The forearm of a robot arm joins a roll joint above to a tilt joint below, whose axes cross at right angles; that crossing is the datum, and 20 are needed a year. The roll joint's output flange, 75 mm across, enters from above between heights 170.5 and 160 mm, with six radial M4 threads at 165 mm, and the tilt joint's 65 mm round unit slides in sideways, with its mouth 1.5 mm and its six radial M4 threads 8 mm beyond the roll axis, and its tail 86 mm beyond; the space on the other side belongs to the swinging wrist. It carries 5 kg at 123 mm from the tilt axis, up to 70 N·m of roll and 36 N·m of tilt, outdoors, with three 2 mm wires inside. A band of 1 mm sheet, in two halves, hides the screws of each joint: the upper one, 85 mm across, is held on this part's neck by two M3 screws at 165 mm, and the lower one, 75 mm across, turns with the wrist and must clear the neck under it.

The wrist needs one side free, so the limb leaves the upper neck, bends about 65 mm to the other side and runs into the barrel that holds the tilt unit. It has to be hollow for the wires, and a cutter can't follow that bend. Sand casting with a core can, and 20 a year is a fair number for it.

The wall is 4 mm, which A356 fills well. The limb is slimmest in its bend, about 33 × 68 mm outside. There 70 N·m of roll, taken wholly as twist, gives 70,000/(2 × 1,460 × 4) = 6.0 MPa, so strength is no concern.

The barrel is 75 mm across and closed at its end, which keeps water out and clears the unit's tail by nearly 5 mm. Both seats are bored after casting, and the lower neck is turned outside to 72.4 mm, which leaves 0.3 mm all round under its band; as cast it could rub. Countersunk radial screws enter through necks 4 and 3.7 mm thick. The outside is painted.

The part in FreeCAD (millimetres):

```python
"""Forearm."""

import math

import FreeCAD as App
import Part
from FreeCAD import Vector

BAND_FRONT = 12  # the band ends here
BAND_SHEET = 1
CAP_Z = -3.5
FLANGE_BACK = 1
FLANGE_FRONT = 11.5
FLANGE_SCREW_Z = 6.5
HALVES = (0, 180)  # a neck has two fans of screws, and a half of the band over each
HOUSING_FAN = 45
BAND_PLAY = 0.3  # the band turns with the output, clear of the neck behind
NECK_WALL = 4
NECK_ROW = (4, 0.35, 3)  # a neck's screws: thread; sunk: below its round face; fan: how many stand in each


class Cartridge:
    """The sizes of one cartridge, and the heights that follow from them."""

    def __init__(self, d, band, fan, screw_z):
        self.d, self.fan, self.screw_z = d, fan, screw_z
        self.neck, self.edge = d - 2 * BAND_SHEET, BAND_FRONT - band
        self.seat = self.neck - 2 * NECK_WALL  # of the flange


MEDIUM = Cartridge(85, 38, 45, -19)
SMALL = Cartridge(75, 28, 28, -10)
FOREARM = (77.5, 342.5)  # J3 to J5: ahead, down
PARTINGS = (125, 66, 56, 171, 2, 61)  # where each pair of links parts, along their axis
LINK_WALL = 4
FOREARM_ROWS = [(42.5, 159.5, -42.5, 159.5, 0, 42.5), (42.5, 148, -42.5, 150, 0, 42.5), (42, 128, -43, 141, 0, 42), (8, 124, -48, 134, 0, 37), (-31, 115, -67, 119, 0, 32), (-45, 72, -86, 76, 0, 29),
                (-47, 36, -90, 36, 0, 28), (-47, 10, -89, 10, 0, 28)]
FOREARM_BARREL = (97, 22)  # depth behind the parting, radius of the end


def faired(points, t):
    """The point at t on the cubic B-spline of a control polygon; t = 1 lies by its second point."""
    k = min(max(int(t), 1), len(points) - 3)
    u = t - k
    weights = ((1 - u) ** 3, 3 * u ** 3 - 6 * u * u + 4, -3 * u ** 3 + 3 * u * u + 3 * u + 1, u ** 3)
    return tuple(sum(w * p[i] for w, p in zip(weights, points[k - 1:k + 3])) / 6 for i in range(len(points[0])))


def run_out(points):
    """A control polygon with a point added at each end, so that its curve starts and ends on the given ones."""
    beyond = lambda a, b: tuple(2 * p - q for p, q in zip(a, b))
    return [beyond(points[0], points[1]), *points, beyond(points[-1], points[-2])]


def polar(radius, count, start=0):
    return [(radius * math.cos(a), radius * math.sin(a)) for a in (math.radians(start + 360 * k / count) for k in range(count))]


def outline(points):
    """A closed wire through corners (radius, height)."""
    corners = [Vector(x, 0, z) for x, z in points]
    return Part.makePolygon(corners + corners[:1])


def turned(profile, place):
    """A profile of (radius, height), revolved about the z axis of a place."""
    solid = Part.Face(profile).revolve(Vector(0, 0, 0), Vector(0, 0, 1), 360)
    solid.Placement = place
    return solid


CLEAR = {4: 4.5}
SUNK_HEAD = 2.24  # ISO 10642, in diameters


def drilled(place, angle, z, d, start, end, sink=0):
    """The tool for a hole through a neck, from one radius in to another, with its countersink."""
    r = d / 2
    side = [(sink / 2, 0.3), (sink / 2, 0), (r, r - sink / 2)] if sink else [(r, 0.3)]
    seat = App.Placement(Vector(0, 0, 0), App.Rotation(Vector(0, 0, 1), angle)) * App.Placement(Vector(start, 0, z), App.Rotation(Vector(0, 1, 0), 90))
    return turned(outline([(0, 0.3), *side, (r, end - start), (0, end - start)]), place * seat)


def neck_angles(fan):
    """The gaps between the fans face the limb, where no driver would reach."""
    each_way = NECK_ROW[2] // 2
    return [half + n / each_way * fan for half in HALVES for n in range(-each_way, each_way + 1)]


def neck_holes(j, z, place):
    thread, sunk, _ = NECK_ROW
    return [drilled(place, a, z, CLEAR[thread], j.neck / 2 - BAND_PLAY * (z < 0), j.seat / 2 - 0.5, thread * SUNK_HEAD + 2 * sunk)
            for a in neck_angles(j.fan if z > 0 else HOUSING_FAN)]


def band_threads(j, place):
    return [drilled(place, a - j.fan / 2, FLANGE_SCREW_Z, 3, j.neck / 2, j.seat / 2 - 0.5) for a in HALVES]


HOLD = App.Placement(Vector(0, PARTINGS[4], 0), App.Rotation(Vector(1, 0, 0), -90))
TURN = App.Placement(Vector(0, 0, FOREARM[1] - PARTINGS[3]), App.Rotation(Vector(1, 0, 0), 180))


def flowing(rows, wall=0.0):
    """A limb as one loft of ellipses between two faired edges; with a wall, the room inside it."""
    rows, wires = run_out(rows), []
    steps = range(3, 3 * len(rows) - 5)

    def ellipse(t):
        y0, z0, y1, z1, x, half = faired(rows, t)
        return [Vector(x + u * half, (y0 + y1 + v * (y1 - y0)) / 2, (z0 + z1 + v * (z1 - z0)) / 2) for u, v in polar(1, 24, 45)]

    for step in steps:
        here, after = ellipse(step / 3), ellipse(step / 3 + 0.001)
        inward = [here[k - 12] - p for k, p in enumerate(here)]
        if step in steps[1:-1]:
            square = [(after[k] - p).cross(here[k - 23] - here[k - 1]) for k, p in enumerate(here)]
            inward = [n * math.copysign(1, n.dot(across)) for n, across in zip(square, inward)]
        for n in inward:
            n.normalize()
        curve = Part.BSplineCurve()
        curve.interpolate(Points=[p + n * wall for p, n in zip(here, inward)], PeriodicFlag=True, Parameters=[float(i) for i in range(25)])
        wires.append(Part.Wire([curve.toShape()]))
    return Part.makeLoft(wires, True, False, False, 8)


def necks():
    """The necks of the link, over one cartridge's flange and round the next one's housing."""
    j = MEDIUM
    seat, neck, face, lead = j.seat / 2, j.neck / 2, FLANGE_BACK, 0.5
    over = turned(outline([(seat, face + lead), (seat + lead, face), (neck, face), (neck, BAND_FRONT + 0.1), (seat + 2, BAND_FRONT + 6), (seat - 3, BAND_FRONT + 2.5),
                           (seat - 3, FLANGE_FRONT), (seat, FLANGE_FRONT)]), TURN)
    j = SMALL
    seat, neck, face = j.seat / 2, j.neck / 2 - BAND_PLAY, CAP_Z
    around = turned(outline([(seat, face - lead), (seat + lead, face), (neck, face), (neck, j.edge - 0.1), (seat + 2, j.edge - 6), (seat, j.edge - 4)]), HOLD)
    return [over, around]


def link_holes():
    inner, outer = MEDIUM, SMALL
    return neck_holes(inner, FLANGE_SCREW_Z, TURN) + band_threads(inner, TURN) + neck_holes(outer, outer.screw_z, HOLD)


def barrel(size, wall=0):
    """The round-ended barrel about the outer cartridge, or the room in it."""
    r, (depth, radius) = SMALL.d / 2 - wall, size
    end, radius = wall - depth, radius - wall
    top, rim = Vector(0, 0, SMALL.edge), Vector(r, 0, SMALL.edge)
    side, foot, bottom = Vector(r, 0, end + radius), Vector(r - radius, 0, end), Vector(0, 0, end)
    middle = Vector(r - radius + radius * math.sqrt(0.5), 0, end + radius - radius * math.sqrt(0.5))
    profile = Part.Wire([
        Part.LineSegment(top, rim).toShape(),
        Part.LineSegment(rim, side).toShape(),
        Part.Arc(side, middle, foot).toShape(),
        Part.LineSegment(foot, bottom).toShape(),
        Part.LineSegment(bottom, top).toShape(),
    ])
    return turned(profile, HOLD)


link = flowing(FOREARM_ROWS).fuse(barrel(FOREARM_BARREL)).removeSplitter()
link = link.cut(flowing(FOREARM_ROWS, LINK_WALL))
link = link.cut(barrel(FOREARM_BARREL, LINK_WALL)).removeSplitter()
for neck in necks():
    link = link.fuse(neck).removeSplitter()
link = link.cut(link_holes()).removeSplitter()

result = link
Part.show(result)
```
